- Joins a small chain to a flat tab, at each end of a cap's tether.
- Tab: 0.6 mm thick, with a hole of 3.0 or 3.2 mm whose edge is about 2 mm from the tab's edge.
- Chain: an eye of 1.2 mm wire, 3 mm inside, which must swing and slide freely.
- Measured from the tab's face, the part must add at least 6 mm of reach when taut.
- It is fitted with the tab, and at the second end also the chain, already in place, and must not let go of either under a 20 N pull.
- Exposed to rain, hydraulic oil and 100 °C.
- Two per product: 100,000 a year.

Since it closes round parts already in place, it is a bent wire oval, butted in the middle of one long side. The 0.2 mm gap is narrower than both the 0.6 mm tab and the 1.2 mm chain wire, so neither slips out.

An unwelded joint leaves the other side to carry the pull at a lever of 2.1 mm. At 20 N that is 42 N mm, or 248 MPa of bending in 1.2 mm wire, plus 18 MPa of tension. Half-hard drawn 304 stainless bears it and needs no coating.

Inside, the oval is 3 mm wide and 7 mm long. That straddles the 2 mm of metal beside the tab's hole and leaves room for the chain's eye to slide. The inside bend radius is 1.5 mm, more than the wire's diameter, so the wire bends without cracking.

CAD program (FreeCAD, mm):

```python
"""End link. An oval, butted in the middle of one side."""

import FreeCAD as App
import Part
from FreeCAD import Vector

WIRE_D, EYE_R = 1.2, 2.1
OVAL_STRAIGHT, OVAL_GAP = 4, 0.2

end = OVAL_STRAIGHT / 2
start = Vector(-EYE_R, 0, OVAL_GAP / 2)
top_left = Vector(-EYE_R, 0, end)
top_right = Vector(EYE_R, 0, end)
bottom_right = Vector(EYE_R, 0, -end)
bottom_left = Vector(-EYE_R, 0, -end)
path = Part.Wire([
    Part.LineSegment(start, top_left).toShape(),
    Part.Arc(top_left, Vector(0, 0, end + EYE_R), top_right).toShape(),
    Part.LineSegment(top_right, bottom_right).toShape(),
    Part.Arc(bottom_right, Vector(0, 0, -end - EYE_R), bottom_left).toShape(),
    Part.LineSegment(bottom_left, Vector(-EYE_R, 0, -OVAL_GAP / 2)).toShape(),
])
profile = Part.Wire(Part.Circle(start, Vector(0, 0, 1), WIRE_D / 2).toShape())
link = path.makePipeShell([profile], True, False)

result = link
Part.show(result)
```
